Two of a toy quadcopter's four rotors turn clockwise seen from above, and each needs a propeller that lifts 0.29 N at about 4,750 rpm and up to 0.46 N at 6,050 rpm, survives striking walls and furniture, and can be changed with a screwdriver. With its underside as z = 0, just over a bearing flange 4 mm across, it fits a 2 mm steel shaft that ends at z = 9.5, has a 1.3 mm cross hole at z = 2.85 for a 1.2 mm screw, and above z = 5.85 a flat 0.6 mm from the axis, turned to face along the cross hole. A motor tower 6.9 to 17.9 mm from the axis rises to z = 2.55, and a guard, whose spokes run out under the blades, stands no nearer than 70 mm at their height; the yearly number is 400,000.

Lift for little power wants the largest disc, so the radius is 66 mm, which leaves 4 mm to the guard. Polypropylene bends in a strike where a stiffer plastic would snap, and moulding gives the twisted blades at no extra cost per piece.

The two blades are cambered. Their angle falls from about 17 degrees near the root to about 11 at the tip, because the tip moves faster. The raised edge leads in clockwise rotation. Near the hub the lowest edge still passes nearly 2 mm over the motor tower.

The hub is 4.7 mm across at its foot, with a 1.96 mm bore: a light press on the shaft, enough to hold the two together until the screw is in. A key in the bore lies on the shaft's flat and stops on its shoulder. This sets both angle and height, so the cross holes meet. The screw starts in a small flat-bottomed seat and bites into the hub's wall.

The model, in build123d:

```python
"""Propeller CW. Its z = 0 is the hub's underside; the heights among the constants count from the ground under the craft, 56.65 lower."""

import functools
import math
from build123d import *

DRAFT = 0.7  # degrees, on the hub
UP = (Align.CENTER, Align.CENTER, Align.MIN)
DOWN = (Align.CENTER, Align.CENTER, Align.MAX)
LEAD_IN = 0.4
HUB_SCREW_D = 1.2
SHAFT_FLAT, SHAFT_FLAT_Z = 0.6, 62.5  # the flat clocks the propeller and its shoulder stops it, so that the cross holes meet
BUSH_FLANGE_H = 0.4
COLUMN_TOP = 56.1
END_PLAY = 0.3
PROP_R, HUB_D, HUB_TOP, HUB_BORE, HUB_SCREW_Z, HUB_SCREW_ANGLE, HUB_FLAT = 66, 4.8, 67.2, 1.96, 59.5, 72, 2.15
HUB_Z = COLUMN_TOP + BUSH_FLANGE_H + END_PLAY / 2
BLADE = [(0, -11, 64.4, 11, 64.4, 1.5, 1.5),
         (5, -11.3, 62.2, 9.5, 66.4, 1.7, 1.3),
         (11, -11.5, 60.4, 8, 66.8, 1.8, 1.1),
         (22, -11, 61.3, 7.8, 66.8, 1.6, 1),
         (38, -9.8, 62.4, 7.5, 66.7, 1.2, 0.9),
         (54, -8.4, 63.3, 7.2, 66.6, 0.9, 0.85),
         (70, -7.2, 63.9, 6.9, 66.5, 0.6, 0.8)]
BLADE_EDGE = 0.7
BLADE_PLAN = [(3.5, -4.5), (12, -10.3), (PROP_R, -6), (PROP_R, 6), (11, 7), (3.5, 4.5)]
BLADE_TIP_R = 3.5


def faired(rows, steps):
    """Rows along the smooth curve that the given ones steer; the first and the last only set its end slopes."""
    out = []
    for k in range((len(rows) - 3) * steps + 1):
        i = min(k // steps, len(rows) - 4)
        u = k / steps - i
        weights = ((1 - u) ** 3, 3 * u ** 3 - 6 * u * u + 4, 3 * (u + u * u - u ** 3) + 1, u ** 3)
        out.append([sum(w * v for w, v in zip(weights, column)) / 6 for column in zip(*rows[i:i + 4])])
    return out


def boss(d, foot, tip):
    """A drafted boss or core pin, d across at its tip, between two heights."""
    root = d / 2 + abs(tip - foot) * math.tan(math.radians(DRAFT))
    return Solid.make_cone(root, d / 2, abs(tip - foot), Plane((0, 0, foot), z_dir=(0, 0, tip - foot)))


def rod(d, z0, z1):
    return Solid.make_cylinder(d / 2, abs(z1 - z0), Plane.XY.offset(min(z0, z1)))


def funnel(d, mouth, way, deep=LEAD_IN):
    """The lead-in of a bore that starts at the height mouth and runs up (1) or down (-1); it reaches a little past both."""
    return Solid.make_cone(d / 2 + deep + 0.1, d / 2 - 0.1, deep + 0.2, Plane((0, 0, mouth - way * 0.1), z_dir=(0, 0, way)))


def block(x0, x1, y0, y1, z0, z1):
    return Solid.make_box(abs(x1 - x0), abs(y1 - y0), abs(z1 - z0), Plane((min(x0, x1), min(y0, y1), min(z0, z1))))


def blade_sections():
    """Cambered sections from tip to tip, the hub's underside at z = 0: one edge, the point that bows the section, the other edge, thickness."""
    other = [(-r, -y1, z1, -y0, z0, camber, thick) for r, y0, z0, y1, z1, camber, thick in BLADE[:0:-1]]
    rows = [*other, *BLADE]
    rows = [[2 * a - b for a, b in zip(rows[0], rows[1])], *rows, [2 * a - b for a, b in zip(rows[-1], rows[-2])]]
    return [(Vector(r, y0, z0 - HUB_Z), Vector(r, (y0 + y1) / 2, (z0 + z1) / 2 + 2 * camber - HUB_Z), Vector(r, y1, z1 - HUB_Z), thick)
            for r, y0, z0, y1, z1, camber, thick in faired(rows, 2)]


HUB_SEAT = Pos(HUB_FLAT, 0) * Rot(0, 90, 0)


@functools.cache
def make_propeller_ccw():
    screw_z, sections = HUB_SCREW_Z - HUB_Z, []
    for trailing, bow, leading, thick in blade_sections():
        edge, swell = Vector(0, 0, BLADE_EDGE / 2), Vector(0, 0, thick - BLADE_EDGE / 2)
        sections.append(Wire([Edge.make_bezier(trailing + edge, bow + swell, leading + edge), Edge.make_line(leading + edge, leading - edge),
                              Edge.make_bezier(leading - edge, bow - swell, trailing - edge), Edge.make_line(trailing - edge, trailing + edge)]))
    with BuildPart() as propeller:
        with BuildSketch() as plan:
            Polygon(*BLADE_PLAN, *[(-x, -y) for x, y in BLADE_PLAN], align=None)
            fillet([v for v in plan.vertices() if abs(v.X) > PROP_R - 1], BLADE_TIP_R)
            fillet([v for v in plan.vertices() if abs(v.X) < PROP_R / 2], 1.5)
        extrude(amount=2 * (HUB_TOP - HUB_Z))
        add(Solid.make_loft(sections), mode=Mode.INTERSECT)
        add(boss(HUB_D - 0.1, HUB_TOP - HUB_Z, 0))
        add(rod(HUB_BORE, 0, HUB_TOP - HUB_Z), mode=Mode.SUBTRACT)
        add(funnel(HUB_BORE, 0, 1, 0.3), mode=Mode.SUBTRACT)
        with Locations(Rot(0, 0, HUB_SCREW_ANGLE)):  # the key that lies on the shaft's flat and shoulder
            add(block(SHAFT_FLAT + 0.02, HUB_BORE / 2 + 0.2, -HUB_BORE / 2, HUB_BORE / 2, SHAFT_FLAT_Z - HUB_Z, HUB_TOP - HUB_Z))
        with Locations(Pos(0, 0, screw_z) * Rot(0, 0, HUB_SCREW_ANGLE) * HUB_SEAT):
            Cylinder(HUB_SCREW_D + 0.1, 1, align=UP, mode=Mode.SUBTRACT)  # seat of the cross screw
            Cylinder(0.4 * HUB_SCREW_D, HUB_D, align=DOWN, mode=Mode.SUBTRACT)
    return propeller.part


@functools.cache
def make_propeller_cw():
    with BuildPart() as propeller:
        add(make_propeller_ccw())
        mirror(about=Plane.XZ, mode=Mode.REPLACE)
    return propeller.part


result = make_propeller_cw()
```
